This rail is the lowest member of the frame inside a mobile whiteboard's panel, and joins the panel to two feet. Measured from its middle, two upright 25 mm square tubes stand on it at ±419.5 mm and must drain through it; pairs of M10 screws come up from the feet at ±295 and ±315 mm, reaching 14 mm into it, and 8 mm dowels enter at ±395 mm. The frame is 864 mm wide and 25 mm deep, each screw is tightened to about 20 kN, a push at the top of the board can add 7 kN per screw, and 2,000 rails are needed a year for indoor use.

The screws decide this part. A tube with a 2 mm wall would give an M10 x 1.5 screw little more than one turn of thread, and the clamp force would squeeze it. I use solid S235 bar, 25 x 25 x 864 mm, so all 14 mm of each screw's reach is in thread.

The bar is sawn and drilled in one jig, which keeps the four M10 threads and two dowel holes in line. The threads run right through, so no tap has to stop at a blind bottom. The dowel holes are 8.2 mm, giving an 8 mm dowel 0.1 mm of play each way: enough to assemble by hand while still setting the foot's angle.

A 5 mm hole under each upright drains it and lets gas out during welding. The part is coated after welding, with threads and clamped seats masked.

CAD program (FreeCAD, mm):

```python
"""Bottom rail."""

import FreeCAD as App
import Part
from FreeCAD import Vector

PANEL_W = 870
EDGE_T = 3
TUBE = 25
VENT_D = 5
SCREW_D = 10
SCREW_PITCH = 20
DOWEL_X = 90
DOWEL_HOLE = 8.2
FOOT_X = 305
FRAME_W = PANEL_W - 2 * EDGE_T
STILE_X = (FRAME_W - TUBE) / 2
SIDES = (-1, 1)
SCREW_XS = [s * SCREW_PITCH / 2 for s in SIDES]
RAIL_SCREW_XS = [s * FOOT_X + x for s in SIDES for x in SCREW_XS]
RAIL_DOWEL_XS = [s * (FOOT_X + DOWEL_X) for s in SIDES]

rail = Part.makeBox(FRAME_W, TUBE, TUBE, Vector(-FRAME_W / 2, -TUBE / 2, 0))

holes = [Part.makeCylinder(SCREW_D / 2, TUBE + 2, Vector(x, 0, -1)) for x in RAIL_SCREW_XS]
holes += [Part.makeCylinder(DOWEL_HOLE / 2, TUBE + 2, Vector(x, 0, -1)) for x in RAIL_DOWEL_XS]
holes += [
    Part.makeCylinder(VENT_D / 2, TUBE + 2, Vector(s * STILE_X, 0, -1)) for s in SIDES
]  # drains the stiles

result = rail.cut(holes)
Part.show(result)
```
